Clean water has to reach a robot's front scrubbing roller evenly over its whole length.

- Supply: 300 mL/min at low pressure, from a soft hose at the right end.
- The roller is 68 mm in diameter, and its axis lies 21 mm behind this part's axis and 38 mm below it.
- Measured from the inner face of the left end wall: the wall is 3 mm thick and has a 5.5 mm hole on the axis; the right end wall has an 8.4 mm hole, and its outer face is at 349 mm.
- Wet from 2 to 339 mm.
- The hose needs at least 15 mm to grip, outside the right wall.
- It must come out to the right while the walls stand, and nothing but the left wall may fix it.
- Detergent and lime; it must be possible to clear it.
- 1,500 a year.

The right wall's hole allows 8 mm, and the part comes out through it, so it is a plain tube: 8 mm outside, 4 mm bore, 366 mm long. That leaves 17 mm beyond the wall for the hose.

Eight jets of 0.8 mm, 43 mm apart, spread the water. Together they have 4.0 mm² against the bore's 12.6 mm², so the jets and not the tube limit the flow, and the far ones get nearly as much as the near ones. At 300 mL/min each jet leaves at 0.6 mL/s / 0.5 mm² = 1.2 m/s, enough to cross the 6 mm to the roller.

The left end is tapped M5, 12 mm deep. One screw through the wall holds the bar and plugs it; taken out, it opens the bar for rinsing. Stainless 304 tube is sawn, drilled in a jig and passivated.

CAD program (CadQuery, mm):

```python
"""Drip bar."""

import cadquery as cq

DECK_RIGHT = -130
DECK_LEFT = 216
DRIP_D = 8
DRIP_WALL = 2
DRIP_END = -150
DRIP_JETS = 8
JET_D = 0.8
DRIP_THREAD = 12


def drip_jets():
    """Along the bar from its closed end; they aim at the front roller."""
    pitch = (DECK_LEFT - DECK_RIGHT) / DRIP_JETS
    return [pitch * (k + 0.5) for k in range(DRIP_JETS)]


bar = (
    cq.Workplane("XY")
    .circle(DRIP_D / 2)
    .circle(DRIP_D / 2 - DRIP_WALL)
    .extrude(DECK_LEFT - DRIP_END)
)
thread = cq.Workplane("XY").circle(5 / 2).extrude(DRIP_THREAD)  # the screw that holds it plugs it, with thread sealant
tapping = cq.Workplane("XY").circle(4.2 / 2).extrude(DRIP_THREAD + 4)
jets = (
    cq.Workplane("YZ")
    .pushPoints([(0, z) for z in drip_jets()])
    .circle(JET_D / 2)
    .extrude(DRIP_D)
)

result = bar.cut(thread).cut(tapping).cut(jets)
```
